- Hinge pin of a folding drone arm, vertical in use.
- Heights are from the pin's middle. Two plastic lugs with reamed 6 mm holes lie from 20.6 to 26 mm above and below.
- Between them turns a knuckle on two polymer bushes of 6 mm bore, centred 17.4 mm above and below.
- A cap closes each lug's outer face and is held to the pin by an M3 × 8 countersunk screw.
- Worst case, with the arm's lock loose: a 66 N m moment tries to tilt the pin.
- Farm chemicals, water, grit; no greasing.
- 12,000 a year.

With the lock loose, the lugs must resist the whole moment over the 46.6 mm between their centres: 66 / 0.0466 = 1,420 N each. That force acts 5.9 mm from the bush's centre, giving 8.4 N m in the pin, or about 420 MPa at 5.94 mm diameter with the bore taken off. Soft 304 stainless would bend, so the pin is 420 stainless, hardened.

It is turned from bar, drilled and tapped at both ends before hardening, then ground between wheels and passivated. Grinding to 5.94 mm leaves 0.06 mm of play in the 6 mm holes and a smooth face for the dry bushes.

Its length of 52 mm ends flush with the lugs' outer faces, so the caps seat flat. The M3 threads are 7 mm deep, and a 0.4 mm chamfer leads the pin in.

The model, in CadQuery:

```python
"""Pivot pin."""

import cadquery as cq

LUG_OUT = 26
PIN_D = 6
PIN_PLAY = 0.06
PIN_TAP = 7

pin = (
    cq.Workplane("XY")
    .circle((PIN_D - PIN_PLAY) / 2)
    .extrude(LUG_OUT, both=True)
    .faces("|Z")
    .edges()
    .chamfer(0.4)
)

tap = (
    cq.Workplane("XZ", origin=(0, 0, -LUG_OUT))
    .polyline([(0, 0), (1.5, 0), (1.5, PIN_TAP), (1.25, PIN_TAP), (1.25, PIN_TAP + 2), (0, PIN_TAP + 2.75)])
    .close()
    .revolve(360, (0, 0), (0, 1))
)

result = pin.cut(tap).cut(tap.mirror("XY"))
```
